- Locks a folding drone arm open. It is run on by hand and tightened to 25 N m with a pin spanner, DIN 1810 B 45-50, 5 mm pins.
- Datum: the hinge's joint face on the arm's axis, x outward.
- Fixed half: male thread M42 × 2 from x = -20 to 0.
- Arm: a 39.6 mm barrel, then a 30° cone from 39.6 mm at x = 18.7 to 35.8 mm at x = 22, then a 35 mm tube. Screw heads on the tube begin at x = 52.
- Must press on the cone with 3.9 kN. Undone, it must clear the thread and stay on the arm.
- A 7 mm wide spring leaf touches it from below near x = -19, 22.3 mm from the axis, and must stop it from running off the thread.
- Grit must stay off the cone: O-ring 35 × 1.5 on the tube.
- 2,000 a year.

This is a union nut: a thread at one end and a cone at the other, cut in one chucking so that they run true. I turn it from 6061 tube, hard anodise it and seal thread and cone with PTFE, since both surfaces slide under load. At a friction of 0.1 the 25 N m give 3.9 kN; at 0.2, which unsealed anodising may well have, they would give only 2 kN.

It is 51 mm long and 48 mm across. That leaves 3 mm over the thread, and 3.9 kN on 424 mm² is only 9 MPa. Eleven turns move it 22 mm, which frees the thread just as its outer end meets the screw heads. They keep it on the arm.

Sixteen ratchet teeth are milled into its mouth. Each has a flat that lifts the leaf on tightening and a square flank that blocks the way back. One tooth is 0.125 mm of travel, enough to lose the preload, so friction must hold that and the leaf only stops the collar from running off.

Four blind holes take the spanner. The O-ring sits in a groove in the neck.

CAD program (FreeCAD, mm):

```python
"""Lock collar. x runs outward along the arm's axis, and the hinge's joint face is at x = 11."""

import math

import FreeCAD as App
import Part
from FreeCAD import Vector

LOCK_THREAD = 42
CONE_ANGLE = 30
CONE_END_D = 35.8
SPANNER_X, SPANNER_HOLES, SPANNER_D, SPANNER_DEPTH = 31.5, 4, 5, 2  # for a pin spanner DIN 1810 B 45-50
RATCHET_TEETH, RATCHET_R, RATCHET_ROOT, RATCHET_TO = 16, 22.3, 1.1, -4.5
TUBE_START = 33
COLLAR_START, COLLAR_THREAD_TO, COLLAR_KNURL, COLLAR_STEP, COLLAR_END = -10, 15, 18, 36, 41
COLLAR_D, COLLAR_WAIST, COLLAR_BORE, COLLAR_NECK = 48, 47, 39.9, 35.4
COLLAR_GROOVE, COLLAR_GROOVE_D = (37, 39), 37.5  # the O-ring in its neck keeps grit off the cone
CONE = {d: (d / 2, TUBE_START - (d - CONE_END_D) / 2 / math.tan(math.radians(CONE_ANGLE))) for d in (COLLAR_NECK, COLLAR_BORE)}
COLLAR_OUTSIDE = [(21.5, COLLAR_END), (22, COLLAR_END - 0.5), (22, COLLAR_STEP), (23, COLLAR_STEP), (COLLAR_WAIST / 2, COLLAR_STEP - 1),
                  (COLLAR_WAIST / 2, COLLAR_KNURL + 4), (COLLAR_D / 2, COLLAR_KNURL), (COLLAR_D / 2, COLLAR_START)]
COLLAR_INSIDE = [(LOCK_THREAD / 2 + 0.3, COLLAR_START), (LOCK_THREAD / 2, COLLAR_START + 0.3), (LOCK_THREAD / 2, COLLAR_THREAD_TO), (COLLAR_BORE / 2, COLLAR_THREAD_TO),
                 CONE[COLLAR_BORE], CONE[COLLAR_NECK], (COLLAR_NECK / 2, COLLAR_END)]

ORIGIN = Vector(0, 0, 0)
X_AXIS = Vector(1, 0, 0)


def about_x(profile):
    points = [Vector(x, r, 0) for r, x in profile]
    face = Part.Face(Part.makePolygon(points + points[:1]))
    return face.revolve(ORIGIN, X_AXIS, 360)


def ratchet_gap():
    """Across the collar: a flat that lifts the catch as the collar is tightened, and a square flank that meets it on the way back."""
    x, r = COLLAR_START, RATCHET_ROOT
    start = Vector(x, r, -RATCHET_R)
    middle = Vector(x, r - r * math.sqrt(0.5), -RATCHET_R - r + r * math.sqrt(0.5))
    end = Vector(x, 0, -RATCHET_R - r)
    root = Part.Arc(start, middle, end).toShape()
    sides = Part.makePolygon([end,
                              Vector(x, 0, -COLLAR_D / 2 - 1),
                              Vector(x, COLLAR_D / 4, -COLLAR_D / 2 - 1),
                              Vector(x, COLLAR_D / 4, -RATCHET_R),
                              start])
    face = Part.Face(Part.Wire([root] + sides.Edges))
    return face.extrude(Vector(RATCHET_TO - COLLAR_START, 0, 0))


part = about_x(COLLAR_OUTSIDE + COLLAR_INSIDE)
part = part.cut(Part.makeCylinder(COLLAR_GROOVE_D / 2, COLLAR_GROOVE[1] - COLLAR_GROOVE[0], Vector(COLLAR_GROOVE[0], 0, 0), X_AXIS))

gap = ratchet_gap()
for k in range(RATCHET_TEETH):
    part = part.cut(gap.rotated(ORIGIN, X_AXIS, k * 360 / RATCHET_TEETH))

for k in range(SPANNER_HOLES):
    angle = math.radians(45 + k * 360 / SPANNER_HOLES)
    outward = Vector(0, math.cos(angle), math.sin(angle))
    at = Vector(SPANNER_X, 0, 0) + outward * (COLLAR_WAIST / 2)
    bottom = at - outward * SPANNER_DEPTH
    hole = Part.makeCylinder(SPANNER_D / 2, SPANNER_DEPTH, at, -outward)
    drill_point = Part.makeCone(SPANNER_D / 2, 0, 0.3 * SPANNER_D, bottom, -outward)
    part = part.cut(hole.fuse(drill_point))

result = part.removeSplitter()
Part.show(result)
```
